We need the outer shell of a one-unit, 19-inch rack box with a drawer. Measure x from mid-width, y back from the rack face, z up from the underside. 

- A floor tray, 432 wide with sides 13 high, is welded inside, from y 2.5 to 241.
- M4 ear screws enter the walls at y 22 and 72, z 21.8, and put 4.6 N·m on them.
- The shut drawer's panel (1 mm, 430 wide) seats with its back at y 0. Its top flange fills z 42.6 to 43.6 back to y 8.
- The drawer's rear wall (x ±198, top at z 40) enters from the front. Beside it the drawer passes the mouth below z 12.
- Latches at x ±208, z 21.8: noses 7.7 across pass through, then spread to 9.2. Their shoulders start 1.1 behind the panel's back.

Close the rear corners where the drawer allows, and give one M4 earth point there.  4,000 a year.

The shell has to stop, latch and cover the drawer, so its front edge does most of the work. I fold roof, walls, tabs and lip from one 1 mm DC01 blank: laser cut, bent, then powder coated after the floor is welded in.

The roof's front lip is joggled down 1.8 mm. Its flat then lies 0.8 under the panel's flange and 0.8 over the drawer's rear wall.

Two tabs turn in at y 0 to stop the panel. At 1 mm thick they end just ahead of the latch shoulders. Their holes are cut 8.34 and coat to 8.2: the relaxed nose clears by 0.25 a side, and the spread one overlaps by 0.5. The tabs end at x ±201.5, outside the rear wall's path.

At the back the walls turn in to x ±200 between z 14 and 38, above the floor's sides. The right-hand return carries the earth stud. Each wall has two 5.4 mm holes for M4 clinch nuts, because 1 mm sheet is too thin to tap.

The model, in FreeCAD:

```python
"""Housing."""

from math import radians, tan

import FreeCAD as App
import Part
from FreeCAD import Vector

T = 1  # thickness and inside bend radius
BEND = 2 * T  # outside bend radius
CORNER = 2.5
COAT = 0.07  # powder on each face; close holes are cut larger by it
WIDTH, DEPTH, HEIGHT = 434, 243, 43.6
MID, SLEEVE = HEIGHT / 2, DEPTH - BEND
LIP_W, LIP_FRONT, LIP_FLAT, LIP_ROOT = 428, 1, 7, 14.5  # the lip is joggled down under the panel's flange
LIP_DROP, LIP_ANGLE = 1.8, 15
TAB_L, TAB_H, TAB_HOLE = 15.5, 16, 8.2 + 2 * COAT
LATCH_X = 208
SCREW_Y = (22, 72)
CLINCH_HOLE = 5.4  # for an M4 self-clinching nut
RETURN_L, RETURN_H, RETURN_Z = 17, 24, 26  # the walls turn in and close the rear corners
EARTH_X = 208
CLINCH_STUD = 4

X, Y = Vector(1, 0, 0), Vector(0, 1, 0)


def fillet(shape, radius, *midpoints):
    """Round the edges that have these midpoints."""
    edges = []
    for point in midpoints:
        edges.append(min(shape.Edges, key=lambda e: e.CenterOfMass.distanceToPoint(point)))
    return shape.makeFillet(radius, edges)


def sleeve(width, height, radius):
    """Block with its two upper long edges rounded."""
    block = Part.makeBox(width, SLEEVE, height, Vector(-width / 2, 0, 0))
    return fillet(block, radius, *[Vector(x, SLEEVE / 2, height) for x in (-width / 2, width / 2)])


inside = sleeve(WIDTH - 2 * T, HEIGHT - T, T)
housing = sleeve(WIDTH, HEIGHT, BEND).cut(inside)

# room for the lip and the tabs, bend reliefs, holes for the clinch nuts
lip_room = Part.makeBox(2 * WIDTH, 2 * LIP_ROOT, 2 * BEND, Vector(-WIDTH, -LIP_ROOT, HEIGHT - BEND))
openings = [Part.makeBox(2 * WIDTH, 2 * BEND, TAB_H, Vector(-WIDTH, -BEND, MID - TAB_H / 2))]
for z in (MID - (TAB_H + T) / 2, MID + (TAB_H + T) / 2):
    openings.append(Part.makeBox(2 * WIDTH, 2 * (BEND + T), T, Vector(-WIDTH, -BEND - T, z - T / 2)))
    openings.append(Part.makeCylinder(T / 2, 2 * WIDTH, Vector(-WIDTH, BEND + T, z), X))
for y in SCREW_Y:
    openings.append(Part.makeCylinder(CLINCH_HOLE / 2, 2 * WIDTH, Vector(-WIDTH, y, MID), X))
housing = housing.cut(lip_room.multiFuse(openings)).removeSplitter()
wall_x = (WIDTH - T) / 2
housing = fillet(
    housing,
    CORNER,
    *[Vector(x, 0, z) for x in (-wall_x, wall_x) for z in (0, HEIGHT - BEND)]
)

# lip
top, low = HEIGHT, HEIGHT - LIP_DROP  # upper faces of the roof and of the lip
rise = LIP_FLAT + LIP_DROP / tan(radians(LIP_ANGLE))
miter = T / 2 * tan(radians(LIP_ANGLE) / 2)
profile = [
    (LIP_FRONT, low - T),
    (LIP_FLAT + miter, low - T),
    (rise + miter, top - T),
    (LIP_ROOT, top - T),
    (LIP_ROOT, top),
    (rise - miter, top),
    (LIP_FLAT - miter, low),
    (LIP_FRONT, low),
]
outline = Part.makePolygon([Vector(-LIP_W / 2, y, z) for y, z in profile + profile[:1]])
lip = Part.Face(outline).extrude(Vector(LIP_W, 0, 0))
for y, z, radius in (
    (LIP_FLAT + miter, low - T, BEND),
    (LIP_FLAT - miter, low, T),
    (rise + miter, top - T, T),
    (rise - miter, top, BEND),
):
    lip = fillet(lip, radius, Vector(0, y, z))
lip = fillet(lip, CORNER, *[Vector(x, LIP_FRONT, low - T / 2) for x in (-LIP_W / 2, LIP_W / 2)])
housing = housing.fuse(lip)

# latch tabs, rear returns
for y, inward, z, height, length in (
    (0, 1, MID, TAB_H, TAB_L),
    (DEPTH, -1, RETURN_Z, RETURN_H, RETURN_L),
):
    outer, end = WIDTH / 2, WIDTH / 2 - length
    profile = [
        (outer, y + inward * (BEND + T)),
        (outer, y),
        (end, y),
        (end, y + inward * T),
        (outer - T, y + inward * T),
        (outer - T, y + inward * (BEND + T)),
    ]
    outline = Part.makePolygon([Vector(px, py, z - height / 2) for px, py in profile + profile[:1]])
    tab = Part.Face(outline).extrude(Vector(0, 0, height))
    tab = fillet(tab, BEND, Vector(outer, y, z))
    tab = fillet(tab, T, Vector(outer - T, y + inward * T, z))
    tab = fillet(
        tab,
        CORNER,
        Vector(end, y + inward * T / 2, z - height / 2),
        Vector(end, y + inward * T / 2, z + height / 2),
    )
    housing = housing.fuse(tab).fuse(tab.mirror(Vector(0, 0, 0), X))
housing = housing.removeSplitter()

latch_holes = [Part.makeCylinder(TAB_HOLE / 2, T, Vector(x, 0, MID), Y) for x in (-LATCH_X, LATCH_X)]
earth_hole = Part.makeCylinder(CLINCH_STUD / 2, T, Vector(EARTH_X, DEPTH, RETURN_Z), -Y)

result = housing.cut(latch_holes).cut(earth_hole).removeSplitter()
Part.show(result)
```
